When a snare drum case is laid on its back, the drum rests on this cushion inside the tub.

Requirements, measured from the tub's axis and its inside floor:
- The drum weighs up to 7.5 kg and is up to 400 mm across, over its lugs.
- The tub is a D. Its wall at the floor has a radius of 211.6 mm, with the flat side 4 mm nearer the axis and flanks leaning in at 30°. The corner between wall and floor is rounded to 6.8 mm.
- Two ribs stand in from the wall, to 205.6 mm from the axis at the crown and 201.6 mm at the flat side.
- The floor has shallow hollows, 6 mm deep.
- The wall lining ends 10 mm above the floor and should meet the cushion's face.
- One per case, 5,000 a year.

The drum needs an even bed over the whole floor, so this is one flat piece of polyurethane foam, 10 mm thick, cut on a steel-rule die and glued in. At that thickness its face meets the end of the wall lining.

Its outline is the tub's own D, with a radius of 205 mm and the flat side at 201 mm. That stops it about where the rounded corner begins, so its edge doesn't ride up. It also passes both ribs with about 0.6 mm to spare, and so needs no notches: the die stays a plain closed outline. The 400 mm drum lies wholly on it. The foam bridges the hollows in the floor or sinks into them a little, which does no harm under a load spread this wide.

CAD program (FreeCAD, mm):

```python
"""Floor pad."""

from math import cos, radians, sin

import FreeCAD as App
import Part
from FreeCAD import Vector

LID_R = 223
LID_FLAT = 219
FLANK = 30
CORNER_R = 20
FOAM = 10
FLOOR_PAD_INSET = 18


def corner_x(r, flat):
    """Where a flank that is tangent to radius r meets the flat side."""
    return (r - flat * sin(radians(FLANK))) / cos(radians(FLANK))


def outline(inset):
    """The D: a circle that runs out in two flanks to the flat side."""
    r, flat = LID_R - inset, LID_FLAT - inset
    c, s = cos(radians(FLANK)), sin(radians(FLANK))
    corner = corner_x(r, flat)
    right = Vector(r * c, -r * s, 0)
    left = Vector(-r * c, -r * s, 0)
    arc = Part.Arc(right, Vector(0, r, 0), left).toShape()
    sides = Part.makePolygon(
        [left, Vector(-corner, -flat, 0), Vector(corner, -flat, 0), right]
    )
    return Part.Face(Part.Wire([arc] + sides.Edges))


pad = outline(FLOOR_PAD_INSET).extrude(Vector(0, 0, FOAM))

# the two upright edges at the ends of the flat side
flat_y = FLOOR_PAD_INSET - LID_FLAT
corners = [
    e
    for e in pad.Edges
    if abs(e.CenterOfMass.y - flat_y) < 1e-4
    and abs(e.CenterOfMass.z - FOAM / 2) < 1e-4
]
pad = pad.makeFillet(max(CORNER_R - FLOOR_PAD_INSET, FOAM / 2), corners)

result = pad
Part.show(result)
```
